A toy robot pulls itself along on two small wheels and scrubs them sideways when it turns on the spot. Design the tyre.

- The plastic wheel's rim is 15.6 mm across at its inner end and 15.4 mm at its outer end. It is 5 mm wide.
- A flange, 17 mm across and 1 mm thick, stands at the inner end.
- The axle runs 10 mm above the floor.
- A tyre carries 2.9 N when the whole toy stands evenly on the driven pair.
- It needs grip on wood, tile and lino, and must leave no marks.
- It may not creep round the rim at full grip.
- It should go on by hand without cement.

200,000 a year, two for each toy.

Grip on smooth floors asks for soft rubber. Natural rubber has it, and stretches easily over a rim. The ring is pressed in a heated mould. Whether it marks a floor has to be tested.

The axle's height fixes the outside at 20 mm. That is the size as moulded: stretched on the rim, the tyre measures about 20.4 mm, and the axle stands up to 0.2 mm higher, which this toy can bear. The width is 4 mm, from the flange to the rim's end, and the flange keeps the tyre from walking inward.

The inside is 15.0 mm, so the tyre sits stretched by about 3 %. At a modulus of 1.5 MPa its 10 mm² section pulls with 0.45 N, and so presses on the rim with 2π × 0.45 = 2.8 N in all. With a friction of 0.8 and the 2.9 N load, the rim holds 0.8 × 5.7 × 7.7 = 35 N·mm. The floor can ask for 0.8 × 2.9 × 10.2 = 24 N·mm.

Both outer edges are rounded to 1 mm, so that the tyre scrubs round without catching.

The model, in FreeCAD:

```python
"""Tyre."""

import FreeCAD as App
import Part
from FreeCAD import Vector

WHEEL_D = 20.0
HUB_D = 15.0
WHEEL_WIDE = 5.0

tyre = Part.makeCylinder(WHEEL_D / 2, WHEEL_WIDE - 1, Vector(0, 0, 1))
rims = [e for e in tyre.Edges if isinstance(e.Curve, Part.Circle)]
tyre = tyre.makeFillet(1, rims)
tyre = tyre.cut(Part.makeCylinder(HUB_D / 2, WHEEL_WIDE + 1))

result = tyre
Part.show(result)
```
